A crank turns an M16 × 2 steel screw, and this nut turns that motion into the travel of a vise jaw on a motorcycle lift. It closes the end of a square sliding tube, 40 mm outside and 34 mm inside, in line with the screw. The tube runs in a guide with a 42 mm square bore, and the nut travels inside the guide too, so nothing may stand out beyond the tube's sides. The clamping force is 1 kN, and the jaw must keep its setting when the crank is let go. A 24 mm washer on the screw's end meets the nut at the end of travel. Demand is 1,500 a year, in damp workshops.

A bought hexagon nut would not close the square tube, so the nut is a slice of 36 mm square bar. It covers the tube's 34 mm bore by 1 mm all round and leaves a 2 mm step to the tube's outside. The weld lies in that step and cannot rub in the guide.

The slice is 16 mm long, which gives eight turns of thread. At 1 kN the flanks carry about 2.5 MPa, low enough for a steel nut on a steel screw that is turned by hand. The thread's friction holds the setting.

S235 welds readily to the tube. The bar is sawn, drilled 14 mm in a jig and tapped right through. The thread is masked while the slide is powder coated.

The model, in OpenSCAD:

```openscad
// Vise nut.

$fn = 96;

// smaller than the slide, so that its weld clears the guide
vise_nut_w = 36;
vise_nut_h = 36;
vise_nut_r = 2;
vise_nut_length = 16;
vise_nut_tap = 16;

eps = 0.01;

module rounded_rect(w, h, r) {
    offset(r = r)
        square([w - 2 * r, h - 2 * r], center = true);
}

module vise_nut() {
    rotate([90, 0, 90])
        difference() {
            linear_extrude(height = vise_nut_length, center = true)
                rounded_rect(vise_nut_w, vise_nut_h, vise_nut_r);
            cylinder(h = vise_nut_length + 2 * eps, d = vise_nut_tap, center = true);
        }
}

vise_nut();
```
